- Closes the opening in a sweeper's side wall at the end of its roller brush. One each side, 200 a year.
- Datum: the floor point below the raised roller's axis; y rearward, z up. The axis is at (0, 211).
- Opening: 310 mm wide about y = 0, from z = 55 up to a round top of 155 mm radius at z = 365. The cover lies on the wall's outer face.
- The roller's bearing housing, 58 mm in diameter, passes through the cover. It swings down 26° about (-230, 215) and must not touch.
- M6 threads in the wall: (-172, 100), (184, 100), (184, 215).
- A rubber skirt is screwed on outside with M6 at y = ±70 and ±140, z = 56.
- Room: y from -212 to 250, z from 40 to 408. On the right, the roller motor's flange swings down with the arm through the cover's plane, and at 26° its corner reaches (-161, 329).
- Opened by hand; dust must stay in.

The cover carries only itself, a strip of rubber and a light brush, so 3 mm mild steel sheet is enough, laser-cut flat. One shape serves both sides; only the face from which its nuts are pressed, and to which its brush is bonded, changes.

It measures 410 × 335 mm and overlaps the opening by about 50 mm at the sides and 13 mm at the top, which keeps the dust path narrow. The upper corners are cut off where the round-topped opening leaves nothing to cover. With the belt fitted, the front cut also clears the motor's flange by 10 mm at full drop. A new belt must be put on with the arms raised: with the motor slid in the full 20 mm for it, the flange would overlap the cover by 10 mm at full drop.

The slot follows the housing's arc over the full 26°. It is 68 mm wide, 5 mm clear all round, and closed at both ends, so the cover comes off after the arm on that side. Opening the slot to an edge would not free the cover: it would have to slide 97 mm or more to clear the housing, and the room allows 46 at most. The arm is held by an M10 socket screw, which takes an 8 mm key, so the cover misses opening by hand. The left arm's designer is asked to replace that screw with a star knob, M10 x 20 and 50 mm across; the arm sits on a square, so the knob only keeps it from sliding off. It must first be tried on the machine, as a knob tightened by hand can shake loose.

On the right a knob is not enough: the belt drive, the bearing housing and the motor must come off before the arm, with more tools. That side misses until its drive, too, can be taken off by hand. Each cover also lies behind a lower door, whose two M6 screws take a 4 mm key; the door guards the turning roller, so it should not simply be given knobs. No shape of this cover cures either point. The lead engineer must choose: a right-hand drive and lower doors that open by hand, with another safeguard for the roller, or tools for this job. Until then, the service instructions must name the tools.

A bare slot would also let dust out: the housing fills only a quarter of it, and about 81 cm² would stand open. So a strip brush 0.42 m long is bonded round the slot on the inside, with bristles 34 mm long that meet on its middle line. They bend aside for the housing, and nothing hard touches it. The brush's holder is flexible, to follow the 34 mm radius of the slot's ends, and may be 10 mm thick, as the roller's end is 20 mm away. The model below has only the cover's sheet; the brush is bought.

Three 6.6 mm holes take hand knobs. Sheet this thin holds no M6 thread, so four drilled holes take self-clinching nuts for the skirt. The outline's edges are broken, because people handle it.

The model, in CadQuery:

```python
"""Roller cover. y = 0 lies 380 mm behind the raised roller's axis; z = 0 is the floor."""

import math
import cadquery as cq

SIDE = "YZ"
CLEAR = {3: 3.4, 4: 4.5, 5: 5.5, 6: 6.6, 8: 9, 10: 11, 12: 13.5}  # ISO 273, medium
CLINCH = {3: (4.2, 6.3, 1.5), 4: (5.4, 7.9, 2), 5: (6.4, 8.7, 2), 6: (8.7, 11, 4)}  # self-clinching nuts: hole, body, height
NUT_HOLE = {thread: sizes[0] for thread, sizes in CLINCH.items()}


def polar(radius, angle, centre=(0, 0)):
    return centre[0] + radius * math.cos(math.radians(angle)), centre[1] + radius * math.sin(math.radians(angle))


ROLLER_DROP = 26
ROLLER_PIVOT = (-610, 215)
ROLLER_AXIS = (-380, 211)
COVER_KNOBS = [(-552, 100), (-196, 100), (-196, 215)]

COVER_T = 3
COVER_TOP = 378
HOUSING_D = 58
HOUSING_PLAY = 5
SKIRT_SCREWS = (-520, -450, -310, -240)
SKIRT_Z = 56

cover = (
    cq.Workplane(SIDE)
    .polyline([(-586, 43), (-176, 43), (-176, 290), (-270, COVER_TOP), (-490, COVER_TOP), (-556, 290), (-586, 170)])
    .close()
    .extrude(COVER_T / 2, both=True)
    .edges("|X and (not <Z) and (not >Z)").fillet(20)
    .edges("|X and <Z").fillet(6)
    .edges("|X and >Z").fillet(40)
)

# the slot follows the roller's axis as it swings down about its pivot
swing = math.dist(ROLLER_AXIS, ROLLER_PIVOT)
raised = math.degrees(math.atan2(ROLLER_AXIS[1] - ROLLER_PIVOT[1], ROLLER_AXIS[0] - ROLLER_PIVOT[0]))
middle = raised - ROLLER_DROP / 2
lowered = raised - ROLLER_DROP
slot_r = HOUSING_D / 2 + HOUSING_PLAY
inner, outer = swing - slot_r, swing + slot_r

slot = (
    cq.Workplane(SIDE)
    .moveTo(*polar(outer, raised, ROLLER_PIVOT))
    .threePointArc(polar(outer, middle, ROLLER_PIVOT), polar(outer, lowered, ROLLER_PIVOT))
    .threePointArc(polar(slot_r, lowered - 90, polar(swing, lowered, ROLLER_PIVOT)), polar(inner, lowered, ROLLER_PIVOT))
    .threePointArc(polar(inner, middle, ROLLER_PIVOT), polar(inner, raised, ROLLER_PIVOT))
    .threePointArc(polar(slot_r, raised + 90, ROLLER_AXIS), polar(outer, raised, ROLLER_PIVOT))
    .close()
    .extrude(COVER_T, both=True)
)
knob_holes = cq.Workplane(SIDE).pushPoints(COVER_KNOBS).circle(CLEAR[6] / 2).extrude(COVER_T, both=True)
nut_holes = (
    cq.Workplane(SIDE)
    .pushPoints([(y, SKIRT_Z) for y in SKIRT_SCREWS])
    .circle(NUT_HOLE[6] / 2)
    .extrude(COVER_T, both=True)
)

cover = cover.cut(slot)  # a strip brush, bonded round it on the inside, keeps the dust in
cover = cover.cut(knob_holes).cut(nut_holes)

result = cover
```
